Design the pipe that wets the front scrubbing roller of a cleaning robot evenly over its 810 mm length. A pump feeds it with up to 4 L/min of water and detergent, strained beforehand. It lies under the deck's steel roof, whose underside is 163 mm above the floor, between two end plates 797 mm apart that can close its ends. The feed comes down through the roof 140 mm left of the middle and 433 mm behind the robot's front, by a 6.35 mm tube. The roller is 150 mm in diameter, with its axis 502 mm back and 75 mm high; the roof's front wall ends at 419 mm. 300 a year.

Even wetting means that pressure must be lost in the jets, not along the pipe. Eight jets of 1.2 mm have 9 mm² together, while the pipe's bore has about 165 mm². At 4 L/min the water leaves at 7.4 m/s but moves along the pipe at no more than 0.4 m/s, so every jet sees nearly the same pressure.

The pipe is square stainless tube, 15.9 mm with a 1.5 mm wall. A flat side lies against the roof for welding, and drills start well on the flats. It is sawn to 797 mm, so the end plates close it without caps.

The jets point down, 99.6 mm apart, and meet the roller's front flank about 43 mm below. A 6.5 mm port in the opposite side takes the feed. The tube's nearest corner stays 20 mm from the bristles.

CAD program (OpenSCAD, mm):

```openscad
// Spray bar. It runs along z from its right end; in the robot -y (FRONT) points down to the floor and +y (BACK) up to the roof.

$fn = 96;

HEAVY = 9.53;
DECK_X = 408;
ARCH_X = DECK_X - HEAVY;
SPRAY_BAR = [15.875, 1.5];
SPRAY_INLET_X = 140;
SPRAY_JETS = 8;
JET = 1.2;
SPRAY_PORT = 6.5;
FRONT = [90, 0, 0];
BACK = [-90, 0, 0];

module rounded_rectangle(wide, high, r) {
    offset(r = r)
        square([wide - 2 * r, high - 2 * r], center = true);
}

module box_tube(wide, high, wall, length) {
    linear_extrude(height = length)
        difference() {
            rounded_rectangle(wide, high, 1.5 * wall);
            rounded_rectangle(wide - 2 * wall, high - 2 * wall, 0.5 * wall);
        }
}

SPRAY_LENGTH = 2 * ARCH_X;

difference() {
    box_tube(SPRAY_BAR[0], SPRAY_BAR[0], SPRAY_BAR[1], SPRAY_LENGTH);

    for (k = [0 : SPRAY_JETS - 1])
        translate([0, 0, SPRAY_LENGTH * (k + 0.5) / SPRAY_JETS])
            rotate(FRONT)
                cylinder(h = SPRAY_BAR[0], r = JET / 2);

    translate([0, 0, ARCH_X + SPRAY_INLET_X])
        rotate(BACK)
            cylinder(h = SPRAY_BAR[0], r = SPRAY_PORT / 2);
}
```
